We need the low longitudinal member of a rail-mounted portal, one above each rail, 20 a year. It connects the front and rear wheel housings, whose facing plates are 1,366 mm apart.

About 100 mm from the middle, a crosswise plate joins its inner side. That plate carries the hoist gearmotor and a power pick-up. Hoist torque and weight together load your member with up to 3 kN vertically there. A small scanner shelf sits on the outer side at mid-length.

In a collision with the track's end buffers the member also passes up to 15 kN lengthwise. Water, steam and cleaning agents reach every face.

The load is mostly vertical, so the section stands on edge: 304 hollow section, 60 mm wide, 100 mm high, with a 4 mm wall. It is sawn to 1,366 mm and welded between the housings' plates.

Taking the 3 kN at mid-span of a simple beam gives 3,000 x 1,366 / 4 = 1.0 kN m. With its rounded corners the section has a modulus of about 30,500 mm³, so bending is 34 MPa. The collision adds 15,000 N / 1,175 mm² = 13 MPa. Stress therefore leaves plenty in hand, and the 100 mm height gives the gearmotor's plate and the scanner shelf a tall flat side to be welded to.

Both ends are closed by welding, so one 6 mm vent is drilled in the underside at the middle.

The part in OpenSCAD (millimetres):

```openscad
// Base beam: z runs along it from mid-length, and y points up.

$fn = 96;

POST_X = 800;
BEAM_WALL = 4;
BASE_BEAM_W = 60;
BASE_BEAM_H = 100;
VENT_D = 6;  // vents of closed tubes
BLOCK_L = 210;
GUARD_T = 12;
eps = 0.01;

module rounded_rectangle(width, height, r) {
    offset(r = r)
        square([width - 2 * r, height - 2 * r], center = true);
}

module tube_section(width, height, wall) {
    difference() {
        rounded_rectangle(width, height, 2 * wall);
        rounded_rectangle(width - 2 * wall, height - 2 * wall, wall);
    }
}

width = BASE_BEAM_W;
height = BASE_BEAM_H;
wall = BEAM_WALL;
length = 2 * (POST_X - GUARD_T) - BLOCK_L;

difference() {
    linear_extrude(height = length, center = true)
        tube_section(width, height, wall);
    translate([0, -height / 2 - eps, 0])
        rotate([-90, 0, 0])
            cylinder(d = VENT_D, h = wall + 2 * eps);
}
```
